A wafer robot's hollow arm link is open below, and two of these, alike, close it to keep belt dust in. From the shoulder axis, the link's outline is a radius of 48 there and 34 about the elbow, 180 away, with straight tangents. M3 threads lie at (55, ±40.7), (125, ±35.3) and (209.1, ±10.6). A pulley neck 60.4 across turns on the shoulder axis, and only 4 is free between the link and the mast below. At the elbow a vacuum swivel with a head 14 across must be kept from dropping, and its tongue, 14 long and 6 wide, from turning. The lid comes off the assembled arm to set the belts. 120 a year.

With the arm on its mast, a closed lid can't pass the pulley neck. So the cover is split along the link's centre line, and each half slides out sideways. Both halves have the same outline, and one turned over serves the other side.

I use 1.52 aluminium sheet, cut by laser and left bare; it leaves 2.5 above the mast. The shoulder cut-out has a 63 diameter, 1.3 clear of the neck all round. At the elbow each half has half of a 15 × 7 slot: the swivel's tongue sits in it with 0.5 to spare on every side, so the lid stops it turning without pushing it off centre, and the 14 head rests on the slot's long edges. Each half has three 3.4 holes, and the seam is 0.2 wide.

The part in build123d (millimetres):

```python
"""Upper link lid."""

import math
from collections import namedtuple
from build123d import *

def grid(us, vs):
    return [(u, v) for u in us for v in vs]


def pair(half, middle=0):
    return (middle - half, middle + half)


def about(centre, points):
    return [(centre[0] + u, centre[1] + v) for u, v in points]


SHEET = 1.52
CLEAR = {2: 2.4, 3: 3.4, 4: 4.5, 5: 5.5, 6: 6.6, 8: 9, 12: 13.5}
CENTRE = ((0, 0),)
CUT = Mode.SUBTRACT
LINK_L, SHOULDER_R, ELBOW_R, LINK_WALL = 180, 48, 34, 6
Belt = namedtuple("Belt", "pitch wide teeth near far gap idler")
UPPER_BELT = Belt(3, 9, 171, 64, 32, 1.9, (90, -13))
LID_SEAM = 0.2
SWIVEL_HEAD = (14, 3.5)
SWIVEL_TONGUE = (6, 1.4)


def across(axis, start, end):
    """The sketch plane from which a feature runs between two coordinates along an axis."""
    low, high = sorted((start, end))
    return {"x": Plane.YZ.offset(low), "y": Plane.XZ.offset(-high), "z": Plane.XY.offset(low)}[axis]


def outline(points):
    """A face through corners (u, v), or (u, v, radius) where they are rounded."""
    spots, corners, edges = [Vector(p[0], p[1]) for p in points], [], []
    for k, (point, here) in enumerate(zip(points, spots)):
        back, on = (spots[k - 1] - here).normalized(), (spots[(k + 1) % len(spots)] - here).normalized()
        if len(point) > 2 and point[2]:
            half = math.acos(back.dot(on)) / 2
            leg, crown = point[2] / math.tan(half), point[2] / math.sin(half) - point[2]
            corners.append((here + back * leg, here + (back + on).normalized() * crown, here + on * leg))
        else:
            corners.append((here,))
    for before, corner in zip(corners[-1:] + corners, corners):
        if (corner[0] - before[-1]).length > 1e-6:
            edges.append(Edge.make_line(before[-1], corner[0]))
        if len(corner) > 1:
            edges.append(Edge.make_three_point_arc(*corner))
    return Face(Wire(edges))


def oblong(u0, u1, v0, v1, radius=0):
    return outline([(u0, v0, radius), (u1, v0, radius), (u1, v1, radius), (u0, v1, radius)])


def prism(face, axis, start, end, mode=Mode.ADD):
    plane = across(axis, start, end)
    extrude(plane * face, abs(end - start), dir=plane.z_dir, mode=mode)


def rounds(d, axis, start, end, at=CENTRE, mode=Mode.ADD):
    with Locations(*[across(axis, start, end).location * Pos(*point) for point in at]):
        Cylinder(d / 2, abs(end - start), align=(Align.CENTER, Align.CENTER, Align.MIN), mode=mode)


def holes(d, axis, start, end, at=CENTRE):
    rounds(d, axis, start, end, at, CUT)


def pulley_radius(belt, teeth):
    return belt.pitch * (teeth / (2 * math.pi) - 0.125)


def round_wheels(wheels):
    """What a band encloses that runs anticlockwise round wheels (x, y, radius); one with a negative radius presses on its back."""
    runs = list(zip(wheels, wheels[1:] + wheels[:1]))
    normals = [math.degrees(math.atan2(b[1] - a[1], b[0] - a[0]) - math.acos((a[2] - b[2]) / math.dist(a[:2], b[:2]))) for a, b in runs]
    on = lambda wheel, angle: Vector(wheel[:2]) + Vector(*polar(wheel[2], angle))
    edges = []
    for (wheel, following), arrives, leaves in zip(runs, normals[-1:] + normals, normals):
        wrap = (leaves - arrives) % math.copysign(360, wheel[2])
        edges += [Edge.make_three_point_arc(*[on(wheel, arrives + wrap * k / 2) for k in range(3)]), Edge.make_line(on(wheel, leaves), on(following, leaves))]
    return Face(Wire(edges))


def wrapped(near, far):
    """Two circles a link's length apart, with their common tangents."""
    return round_wheels([(0, 0, near), (LINK_L, 0, far)])


def lid_screws(radius):
    sides = [(x, side * (radius + (ELBOW_R - radius) * x / LINK_L - LINK_WALL / 2)) for x, side in grid(pair(35, LINK_L / 2), (-1, 1))]
    return sides + about((LINK_L, 0), [polar(ELBOW_R - LINK_WALL / 2, angle) for angle in pair(20)])


def make_link_lid(radius, neck):
    """One of two like halves, which come off the assembled arm sideways."""
    with BuildPart() as lid:
        prism(wrapped(radius, ELBOW_R), "z", -SHEET, 0)
        holes(round(neck) + 3, "z", -SHEET, 0)
        holes(CLEAR[3], "z", -SHEET, 0, lid_screws(radius))
        prism(oblong(*pair(SWIVEL_HEAD[0] / 2 + 0.5, LINK_L), *pair(SWIVEL_TONGUE[0] / 2 + 0.5), 1), "z", -SHEET, 0, CUT)
        split(bisect_by=Plane.XZ.offset(-LID_SEAM / 2), keep=Keep.BOTTOM)
    return lid.part


UPPER_LID = (SHOULDER_R, 2 * pulley_radius(UPPER_BELT, UPPER_BELT.near))

result = make_link_lid(*UPPER_LID)
```
